A motor shaft's front bearing has to be held in its housing from the rear, against a thrust of up to 160 N from the wave generator of the gear.

Heights count from the module's rear face. The bearing is 40 x 52 x 7, from 48 to 55, against a shoulder at 55. Its width may be 0.12 mm under size. Only the outer ring, 48.3 to 52 mm, may be touched. The 52 mm housing bore opens at a face at 42, which has four M2 threads on a 55.6 mm circle, first at 45 degrees.

A hub spins close by: a 43 mm sleeve up to the bearing, and a 55 mm flange whose top is at 39.5. The part must go in and out through the bonded stator's 61 mm bore, so that the bearing can be changed.

The part must grip the ring and never bottom on the housing. A spigot of 51.88 mm reaches up the bore to the bearing, and the flange stops 0.25 mm short of the housing face. A ring 0.12 mm under width is still clamped, with 0.13 mm left.

The spigot's bore is 49 mm, so it meets the outer ring alone and clears the spinning sleeve by 3 mm. The flange is 60.4 mm across, which passes the 61 mm stator bore. Its rear face lies at 40, half a millimetre from the hub's flange, so the four M2 screws are countersunk and end below the face. Each carries 160 / 4 = 40 N of thrust.

It is turned from 6061, with spigot and clamping face in one chucking so that they are square, then parted off, faced and countersunk. The spigot has 0.12 mm of play because the plate centres nothing.

The part in CadQuery (millimetres):

```python
"""Bearing plate. Clamps the front bearing's outer ring, which takes the thrust of the wave generator"""

import cadquery as cq

LEAD = 0.3
BREAK = 0.2
FLOAT = 0.12  # play of the spigot in the housing bore, on the diameter; the plate locates nothing
CLEAR = {2: 2.2, 2.5: 2.7, 3: 3.4, 4: 4.5}  # clearance holes for M2 to M4 screws
SINK_D = 4.2
FRONT_BEARING, FRONT_Z = (40, 52, 7), 48  # 6808
WALL_Z = 42
BOSS_SHOULDER_D = 49
CLAMP_D = 60.4
CLAMP_Z = 40
CLAMP_PCD = 55.6
CLAMP_GAP = 0.25  # between the bearing plate and the housing above it, so that the plate grips a ring that is 0.12 under its width

bore_r = BOSS_SHOULDER_D / 2
flange_r = CLAMP_D / 2
flange_top = WALL_Z - CLAMP_GAP
spigot_r = (FRONT_BEARING[1] - FLOAT) / 2

CLAMP_OUTLINE = [
    (bore_r, CLAMP_Z + BREAK), (bore_r + BREAK, CLAMP_Z),
    (flange_r - BREAK, CLAMP_Z), (flange_r, CLAMP_Z + BREAK),
    (flange_r, flange_top - BREAK), (flange_r - BREAK, flange_top),
    (spigot_r, flange_top),
    (spigot_r, FRONT_Z - LEAD), (spigot_r - LEAD, FRONT_Z),
    (bore_r, FRONT_Z)]

plate = (
    cq.Workplane("XZ")
    .polyline(CLAMP_OUTLINE).close()
    .revolve(360, (0, 0), (0, 1))
    # screw holes, sunk from the rear
    .faces("<Z").workplane(origin=(0, 0, CLAMP_Z))
    .polarArray(CLAMP_PCD / 2, 45, 360, 4)
    .cskHole(CLEAR[2], SINK_D, 90)
)

result = plate
```
